Pressed with a screwdriver, this part opens one of two side-by-side spring clamps; a mirror image opens the other. Millimetres: x outward from the terminal's upright, y from the plane between the wires, z from the copper roof's top.

- Housing window: x 5.6 to 13, y 0 to 7.1, top face z 10.7. Stay below it.
- Roof: 1.2 thick, with a slot 3 wide on the middle plane, shared by both pushers. Beyond x 9.7 it rises at 21°.
- Spring leg: 6.5 wide, tip under the roof at x 5.1, falling outward at 40°. Its last 3.8 is notched 1.3 deep at the middle plane; the notch's edge is sharp.
- Stroke 5.8, ending at about 105 N. The spring returns the part.
- A housing rib at x 4.4 to 5.6, underside z 0, may stop the return.
- Wires: 5.4 across at y 4.05; keep them from wandering inward.
- Below z 0, a wire guide begins at x 12.3.
- V-0, 55 °C; 500,000 a year.

The only way down to the spring is the 3 mm slot, and two pushers share it. Each therefore has a broad head above the roof and a 1.2 mm shoe through the slot, with 0.2 mm to spare at the copper. The shoe's side lies at y 1.3, just clear of a 5.4 mm wire, so it is also the wall between the wires.

The shoe passes through the leg's notch and bears 4.6 mm from the tip, on smooth steel. Its nose is a blunt corner that can slide there, and a relief keeps it off the notch's sharp edge.

The head rests 5.8 mm above the roof, which ends the stroke. Its underside is bevelled to clear the roof's rising end. A toe under the housing's rib stops the return and keeps the pusher in.

The screwdriver presses 2.8 mm to one side of the shoe. That gives 105 × 2.8 = 294 N·mm of tilt for the head's guides, so I chose stiff PA6-GF30, moulded, in a flame-retardant V-0 grade; the ordinary one is only HB. A 4 × 1.3 mm slot in a shallow dish centres the blade.

The model, in CadQuery:

```python
"""Pusher. Its shoe is the wall between the two wires, and its blunt nose presses the clamp spring's leg down.

x and z are the whole product's: the brief's x 0 is at CAGE_X (23.3) and its z 0 at ROOF_TOP (40.5). y is the brief's.
"""

from math import cos, radians, sin, tan
import cadquery as cq

DRAFT = 0.5
PLAY = 0.2
RIB = 1.2
RAIL_H = 7.5
COVER_Z = RAIL_H + 44  # height of the distribution board's cover, to DIN 43880
SHOULDER = COVER_Z - 0.3
BAR_T = 1.2
UPRIGHT_X = 22.7
ROOF_Z = 39.3
ROOF_TOP, CAGE_X = ROOF_Z + BAR_T, UPRIGHT_X + BAR_T / 2
GUIDE_X = (35.6, 41.7, 43.3)
PUSHER_X, PUSHER_Y, PUSHER_L, PUSHER_W, PUSHER_TOP = 32.6, 3.5, 7, 6.8, SHOULDER - 0.4
PUSH = 5.8
SHOE_T = 1.2
SHOE_SETBACK = 4.6
LAND_L = 1.4
LAND_ANGLE = 25
RELIEF_X, RELIEF_Z = (27.7, 28.5, 30.3), (36.9, 38.3)  # in the shoe, round the way of the sharp edge of the spring's notch
PUSHER_Z = ROOF_TOP + PUSH
CLAMP_ANGLE = 40
TIP_X = 28.4
SIN, COS = (f(radians(CLAMP_ANGLE)) for f in (sin, cos))
SHOE_AT = TIP_X + SHOE_SETBACK * COS, ROOF_Z - SHOE_SETBACK * SIN  # the shoe's nose bears on the leg's smooth face, behind the notch
HEEL_X, HEEL_Z = GUIDE_X[0] - PLAY, SHOE_AT[1] - LAND_L * tan(radians(LAND_ANGLE))  # the heel stays clear of the leg


def span(middle, size):
    return middle - size / 2, middle + size / 2


def block(way, x, y, z, taper=DRAFT):
    """A rib or pocket. Along `way` it narrows from the first limit to the second."""
    plane, u, v, (root, tip) = {"y": ("ZX", z, x, y), "z": ("XY", x, y, z)}[way]
    return (
        cq.Workplane(plane)
        .workplane(offset=root)
        .center(sum(u) / 2, sum(v) / 2)
        .rect(u[1] - u[0], v[1] - v[0])
        .extrude(tip - root, taper=taper)
    )


inner, outer = span(PUSHER_X, PUSHER_L)
near, far = span(PUSHER_Y, PUSHER_W)
toe, (sole, arch) = CAGE_X + 0.15, RELIEF_Z

pusher = block("y", (inner, outer), (near, far), (PUSHER_Z, PUSHER_TOP))

# clears the roof's lip
lip = (
    cq.Workplane("XZ")
    .polyline([(PUSHER_X - 0.8, PUSHER_Z - 0.3), (outer + 1, PUSHER_Z - 0.3), (outer + 1, PUSHER_Z + 1.9)])
    .close()
    .extrude(-(far + 1), taper=-DRAFT)
)
pusher = pusher.cut(lip)
pusher = pusher.cut(
    block("y", (inner + RIB, PUSHER_X + 0.5), (far, near + SHOE_T), (PUSHER_Z + 1, PUSHER_TOP - 2.3))
)

shoe = (
    cq.Workplane("XZ", origin=(0, near, 0))
    .polyline([
        (toe, sole), *zip(RELIEF_X, (sole, arch, arch)), SHOE_AT, (SHOE_AT[0] + LAND_L, HEEL_Z), (HEEL_X, HEEL_Z),
        (HEEL_X, PUSHER_Z + 2), (inner, PUSHER_Z + 2), (inner, ROOF_TOP), (toe, ROOF_TOP),
    ])
    .close()
    .extrude(-SHOE_T)
)
pusher = pusher.union(shoe)

# dished slot for a screwdriver
pusher = pusher.cut(
    block("z", span(PUSHER_X, 3.6), span(PUSHER_Y, 5.4), (PUSHER_TOP, PUSHER_TOP - 0.3), taper=60)
)
pusher = pusher.cut(block("z", span(PUSHER_X, 1.3), span(PUSHER_Y, 4), (PUSHER_TOP, PUSHER_TOP - 1.1)))

result = pusher
```
